An operator changes auger speed with a short lever on top of the tool gear case. Please design its rod, 300 a year.

Take the lever's upright axis as datum. A steel hub of 44 mm diameter turns on it and has a level radial hole of 14.2 mm; the rod may start 8.5 mm from the axis and be welded in. The other end takes a 40 mm ball knob with an M14 thread 20 mm deep, about 240 mm from the axis for an easy pull.

The obstacle is a belt guard. It begins 162 mm to the left of the axis, and its top lies only 1.5 mm below the centre of the hub's hole. The knob must pass over it at every lever position, with room for fingers.

Count on 200 N at the knob, and on mud and rain.

A straight rod fails here: a 40 mm knob on the hole's centreline would reach 20 mm down, and the guard is only 1.5 mm below. So the rod runs level for its first 40 mm, bends up 13 degrees on a 30 mm radius, and runs on straight for 195 mm. Its end rises about 45 mm, which leaves more than 20 mm under the knob.

I use 14 mm round bar in S355. It fits the hub's hole, and M14 can be cut straight onto it without turning down, over 22 mm so that the knob seats fully. One bend in a round bar needs no special tool.

The hub grips the first 13.5 mm. At the hub's face, 200 N × 221 mm gives 44 N m, or 164 MPa in 14 mm bar, under half the yield of S355. Paint is enough against the weather.

The model, in CadQuery:

```python
"""Speed rod. Its inner end is at the origin, on the centreline of the hub's hole and 8.5 mm from the lever's axis; x points outward, z up."""

import math

import cadquery as cq

LEVER_D = 14
SPEED_ROD = [40, (13, 30), 195]

diameter = LEVER_D
inner, (angle, radius), outer = SPEED_ROD
bend = math.radians(angle)

path = (
    cq.Workplane("XZ")
    .moveTo(0, 0)
    .lineTo(inner, 0)
    .tangentArcPoint((radius * math.sin(bend), radius * (1 - math.cos(bend))), relative=True)
    .polarLine(outer, angle)
)

result = cq.Workplane("YZ").circle(diameter / 2).sweep(path)
```
